Two of these, 108 mm apart, form the frame of a hoist-hung roll gripper, so 40 are needed a year. From the tilt pivot, x forward and z up: a 36 mm pivot tube at (0, 0); the tilt cylinder's 16 mm pin at (-487, 781), with up to 3 kN; 12 mm handle axles at (-451, 335) and (-442, 225); and the hanger's tab, 36 x 12 mm, at (107, 1115), carrying 200 kg for the pair. Six 6 mm cross ribs have 25 mm tabs, placed where you like. The tilting beam stands upright from 7 mm ahead of the pivot and reaches 972 mm above it; near the pivot its back is notched for the frame. Keep the weight down.

The hanger lies ahead of the pivot and above the beam, so the plate runs up behind the beam and reaches over it in a C. I cut it from 6 mm S355, because a laser makes the outline, windows and tab slots in one go and the slots then locate the weldment.

Six triangular windows with rounded corners leave a truss and take out weight. The front chord is 43 mm wide, or 37 mm beside a rib's slot. The hook load alone puts about 2.8 kN into the two front chords, some 6 MPa there, so the cylinder's thrust has ample margin too.

Slots have 0.4 mm of play for their tabs. The holes for the cylinder's pin and the handle axles are reamed through both plates after welding, since welding would pull separately finished holes out of line.

CAD program (build123d, mm):

```python
"""Frame plate, drawn flat: the origin is the tilt pivot, x is forward, y is the height that the brief calls z, and z is the thickness."""

import math
from collections import namedtuple
from functools import cache
from build123d import *

DOWN = (Align.CENTER, Align.CENTER, Align.MAX)
PLUS_Z = (0, 0, 1)
MINUS_Z = (0, 0, -1)
PITCH = {4: 0.7, 5: 0.8, 6: 1, 8: 1.25, 10: 1.5, 12: 1.75, 16: 1.5, 22: 1, 9.73: 0.907}
TAP_DRILL = {4: 3.3, 5: 4.2, 6: 5, 8: 6.8, 10: 8.5, 12: 10.2, 16: 14.5, 9.73: 8.8}
SLOT_PLAY = 0.4  # play of a tab in its slot
EDGE = 0.5  # lead-in chamfer
Holes = namedtuple("Holes", "spots d depth kind way counter sink", defaults=("drill", MINUS_Z, None, None))
FRAME_T = 6
FRAME_TOP = 1136
FRAME_FRONT = -49
ARM_TIP = 167
FRAME_OUTLINE = [(ARM_TIP, FRAME_TOP, 10), (-369, FRAME_TOP, 12), (-511, 783, 25), (-464, 213, 10), (78, -77, 33), (FRAME_FRONT, 300, 60), (FRAME_FRONT, 988, 110), (ARM_TIP, 1008, 12)]
FRAME_WINDOWS = [
    [(-222, 805), (-102, 1089), (-322, 1089)],
    [(-355, 1050), (-455, 798), (-259, 766)],
    [(-92, 995), (-201, 739), (-92, 440)],
    [(-422, 325), (-258, 719), (-461, 752)],
    [(-229, 671), (-399, 264), (-100, 305)],
    [(-7, 22), (-86, 262), (-376, 216)],
]
WINDOW_R = 18
TAB_W = 25
RIBS = [(-70, 1060, 90), (-70, 622, 90), (-278, 1112, 0), (-380, 1050, 68), (-442, 895, 68), (-380, 190, -28)]  # x, z, slope
RAM_ANCHOR = (-487, 781)
PIVOT_TUBE_D = 36
RAM_PIN_D = 16
HANGER_PIN_AT = (107, 1155)
HANGER_BASE_Z = 1109
HANGER_BASE_T = 12
HANGER_TAB = 36
UPPER_PIVOT, LOWER_PIVOT = (-451, 335), (-442, 225)
AXLE_D = 12


def place(origin=(0, 0, 0), z=PLUS_Z, x=None):
    return Plane(origin=origin, x_dir=x, z_dir=z).location


def outline(corners, radius=0):
    """A polygon of corners (x, y) or (x, y, fillet radius)."""
    with BuildSketch() as shape:
        Polygon(*[corner[:2] for corner in corners], align=None)
        for x, y, *own in corners:
            if own or radius:
                fillet(shape.vertices().sort_by_distance((x, y, 0))[0], own[0] if own else radius)
    return shape.sketch


def pilot_depth(holes):
    """A blind thread's tap drill goes three pitches deeper."""
    return holes.depth + math.ceil(3 * PITCH[holes.d])


def reamed(spots, d, depth, way=MINUS_Z):
    """Reamed holes, with a lead-in where they start."""
    return Holes(spots, d, depth, "ream", way, sink=d + 2 * EDGE)


def far_end(holes):
    """The same lead-in where the holes come out."""
    return holes._replace(spots=[tuple(Vector(spot) + Vector(holes.way) * holes.depth) for spot in holes.spots], depth=EDGE, kind="chamfer", way=tuple(-v for v in holes.way))


def reamed_through(spots, d, depth):
    return [reamed(spots, d, depth), far_end(reamed(spots, d, depth))]


def drill(*groups):
    """Cuts groups of holes into the part that is being built. Kinds: drill, passage (with the drill's point), ream, chamfer, tap (through), blind tap."""
    for holes in groups:
        with Locations(*[place(spot, -Vector(holes.way)) for spot in holes.spots]):
            Cylinder(holes.d / 2, holes.depth, align=DOWN, mode=Mode.SUBTRACT)
            if holes.kind == "blind tap":
                Cylinder(TAP_DRILL[holes.d] / 2, pilot_depth(holes), align=DOWN, mode=Mode.SUBTRACT)
            if holes.kind == "passage":
                with Locations((0, 0, -holes.depth)):
                    Cone(0, holes.d / 2, 0.3 * holes.d, align=DOWN, mode=Mode.SUBTRACT)
            if holes.counter:
                Cylinder(holes.counter[0] / 2, holes.counter[1], align=DOWN, mode=Mode.SUBTRACT)
            if holes.sink:
                Cone(holes.d / 2, holes.sink / 2, (holes.sink - holes.d) / 2, align=DOWN, mode=Mode.SUBTRACT)


FRAME_HOLES = reamed_through([(*RAM_ANCHOR, FRAME_T)], RAM_PIN_D, FRAME_T) + reamed_through([(*UPPER_PIVOT, FRAME_T), (*LOWER_PIVOT, FRAME_T)], AXLE_D, FRAME_T)


@cache
def make_frame_plate():
    with BuildPart() as plate:
        with BuildSketch():
            add(outline(FRAME_OUTLINE))
            for window in FRAME_WINDOWS:
                add(outline(window, WINDOW_R), mode=Mode.SUBTRACT)
            with Locations(*[Location((x, z), slope) for x, z, slope in RIBS]):
                Rectangle(TAB_W + SLOT_PLAY, FRAME_T + SLOT_PLAY, mode=Mode.SUBTRACT)
            with Locations((HANGER_PIN_AT[0], HANGER_BASE_Z + HANGER_BASE_T / 2)):
                Rectangle(HANGER_TAB + SLOT_PLAY, HANGER_BASE_T + SLOT_PLAY, mode=Mode.SUBTRACT)
            Circle((PIVOT_TUBE_D + SLOT_PLAY) / 2, mode=Mode.SUBTRACT)
        extrude(amount=FRAME_T)
        drill(*FRAME_HOLES)
    return plate.part


result = make_frame_plate()
```
